An AA battery bay in a toy needs a terminal at each end of its row of cells. One design must serve plus and minus ends. 800,000 a year.

Datum: the bay's mouth (height 0) and its end wall.
- A slot against the wall is 13.4 wide and 1.2 deep. It runs from height 6 to the ceiling, and is open toward the mouth. Lips cover 1.1 of each edge. The part is pushed in from the mouth and has to stay.
- The bay is 15.1 deep, with a 1.5 mm ceiling. A lead is soldered above it, through an opening 3.4 wide.
- The cell's axis is at height 7.5. Its end normally stands 2.3 from the terminal's face; ribs stop it at 1.9 at the nearest. The plus nub is about 5 across.
- At the plus terminal a reversed cell is stopped 3.3 from the face and must not touch. At the minus terminal its nub passes between the ribs, to 1.2 from the face, or 0.7 when it is pushed.
- Current: up to 3 A, with low and lasting contact resistance.

At this number a progressive stamping is the obvious way: one strip of 0.2 mm spring steel, nickel plated against corrosion and for soldering.

The flat frame is 13.0 mm wide and slides into the slot. A barb on each edge stands out 0.45 mm, wider than the slot, and bites into its side.

The spring is a tongue cut from the frame itself, 5 mm wide and 8.6 mm long, so there is no second piece. It rises at 16.8° under a cell and is bent 6.5° further when free. That is about 0.8 mm of travel. Clamped at its root it would have 3.9 N/mm. But the frame lies loose in its slot, so its two 3.2 mm sides bend too, and the 2.0 mm bar at the root twists, which leaves about 1.85 N/mm. It presses with some 1.5 N, which on clean nickel gives about 3 mΩ. The tongue bears about 380 MPa, and the bar 260 MPa in shear. With a cell pushed against the ribs it is about 570 and 390 MPa, which hardened spring steel still bears. Free, it stands about 3.1 mm off the face, so at the plus terminal a reversed cell stays 0.2 mm away, but only while the frame lies against the end wall. As drawn, nothing keeps it there: 0.2 mm thick in a slot 1.2 mm deep, it can stand some 0.8 mm nearer the cell, and the tongue then touches. Before it is made, each edge must get a lug just below its barb, turned toward the cell and 0.9 mm high, that runs under the lip. Frame and lug then fill 1.1 of the slot's 1.2 mm, and a reversed cell stays at least 0.1 mm away.

At the minus terminal the nub of a reversed cell sets the width of that bar. If it were 1.2 mm wide, the nub would bend the tongue 1.9 to 2.4 mm and the bar would bear 930 to 1,200 MPa in shear, where hardened spring steel yields at about 870, so it would take a set and press less from then on. At 2.0 mm, with the tongue and its window 0.8 mm further up the frame, the bar stays under 850 MPa, and the nub's rim meets the tongue just below its tip.

A tab, 3 mm wide, passes through the ceiling and has a 1.2 mm hole for the lead.

The model, in CadQuery:

```python
"""End contact, drawn as a cell bends it. x = 0 is the frame's foot, at height 0.3 in the bay; z = 0 is its back, toward the end wall."""

import math
import cadquery as cq

CONTACT_THICK = 0.2
CONTACT_HIGH = 14.5
CONTACT_WIDE = 13.0
BARB = 0.45
TONGUE_WIDE, TONGUE_ROOT, TONGUE_LONG, TONGUE_R, TONGUE_GAP = 5.0, 2.0, 8.6, 1.0, 0.8  # the bar at the root bears the twist from a reversed cell's nub
TONGUE_ANGLE = 16.8
TONGUE_K = 0.5
TAB_WIDE, TAB_LONG, TAB_HOLE = 3.0, 3.8, 1.2


def polar(centre, r, angle):
    return centre[0] + r * math.cos(math.radians(angle)), centre[1] + r * math.sin(math.radians(angle))


# The flat of the contact: x runs into the bay, y along its end wall; each corner has its radius
half = CONTACT_WIDE / 2
tab = [(CONTACT_HIGH, TAB_WIDE / 2, 0.3), (CONTACT_HIGH + TAB_LONG, TAB_WIDE / 2, 0.8)]
edge = [(0, half, 0.5), (10, half, 0.2), (10, half + BARB, 0.15), (12.5, half, 0), (CONTACT_HIGH, half, 0.5)] + tab  # its barb bites into the rib beside it
outline = [(x, -y, r) for x, y, r in edge] + edge[::-1]

t, start = CONTACT_THICK, TONGUE_ROOT + 0.5
window_long = TONGUE_LONG + TONGUE_GAP + 0.4

plate = (
    cq.Workplane("XY")
    .polyline([(x, y) for x, y, r in outline])
    .close()
    .moveTo(CONTACT_HIGH + TAB_LONG - 1.3, 0)
    .circle(TAB_HOLE / 2)
    .moveTo(TONGUE_ROOT + window_long / 2, 0)
    .rect(window_long, TONGUE_WIDE + 2 * TONGUE_GAP)
    .extrude(t)
)
for x, y, r in outline:
    if r:
        plate = plate.edges("|Z").edges(cq.selectors.NearestToPointSelector((x, y, t / 2))).fillet(r)

centre = (start, t + TONGUE_R)
inside, outside = ([polar(centre, r, a - 90) for a in (0, TONGUE_ANGLE / 2, TONGUE_ANGLE)] for r in (TONGUE_R, TONGUE_R + t))
straight = TONGUE_LONG - 0.5 - math.radians(TONGUE_ANGLE) * (TONGUE_R + TONGUE_K * t)
tongue = (
    cq.Workplane("XZ")
    .moveTo(TONGUE_ROOT, 0)
    .lineTo(*outside[0])
    .threePointArc(outside[1], outside[2])
    .lineTo(*polar(outside[2], straight, TONGUE_ANGLE))
    .lineTo(*polar(inside[2], straight, TONGUE_ANGLE))
    .lineTo(*inside[2])
    .threePointArc(inside[1], inside[0])
    .lineTo(TONGUE_ROOT, t)
    .close()
    .extrude(TONGUE_WIDE / 2, both=True)
)

result = plate.union(tongue)
```
